A spring-applied holding brake needs the plate that its friction disc is pressed against. Take the disc's side as the datum face, and the shaft's axis as centre.

The disc's friction ring runs from 19 to 24.2 mm diameter. When the brake is applied, it pushes on the plate with 65 N and turns it with 0.21 Nm. A square hub, its corners turned to 16.6 mm, spins through the plate at up to 5000 rpm. Three spacers, 3.4 mm outside and 2.1 mm inside, stand on the datum face at radius 14.1 mm, at 30, 150 and 270°. An M2 screw with a 3.8 mm head goes through each from the far side. The housing round it is 33.4 mm wide.

The disc must meet flat, bare metal, or its friction changes. The brake runs dry at about 120 °C. We build 20,000 a year.

A flat ring with three holes is a stamping, and mild steel DC01 is strong enough. Between two screws it carries a third of the 65 N over 24 mm, which bends its 7.3 x 1.9 mm section to roughly 15 MPa.

The bore is 17.4 mm: 0.4 mm a side clear of the spinning hub, and still inside the friction ring's 19 mm. The outside is 32 mm, 0.7 mm a side clear of the housing.

The screw holes leave only 0.8 mm to the rim, less than half the thickness. Punching would bulge that strip, so they are drilled. They are 2.2 mm, a fine clearance for M2, which leaves each spacer a ring 0.6 mm wide to stand on.

The plate is zinc plated first and ground afterwards. The edges keep their protection, and the faces come out flat and bare.

CAD program (CadQuery, mm):

```python
"""Fixed plate."""

import cadquery as cq
from math import cos, radians, sin

SPOKE_ANGLES = (30, 150, 270)
BRAKE_D = 32
PLATE_T = 1.9
PLATE_BORE = 17.4
BRAKE_CIRCLE = 28.2
PLATE_HOLE_D = 2.2  # ISO 273 fine for M2, which leaves the spacers a ring to bear on


def polar(r, angle):
    return r * cos(radians(angle)), r * sin(radians(angle))


def ring_of(r, angles):
    return [polar(r, a) for a in angles]


def annulus(bore, outside, length):
    return cq.Workplane("XY").circle(outside / 2).circle(bore / 2).extrude(length)


plate = (
    annulus(PLATE_BORE, BRAKE_D, PLATE_T)
    .faces(">Z")
    .workplane(origin=(0, 0, PLATE_T))
    .pushPoints(ring_of(BRAKE_CIRCLE / 2, SPOKE_ANGLES))
    .hole(PLATE_HOLE_D)
)

result = plate
```
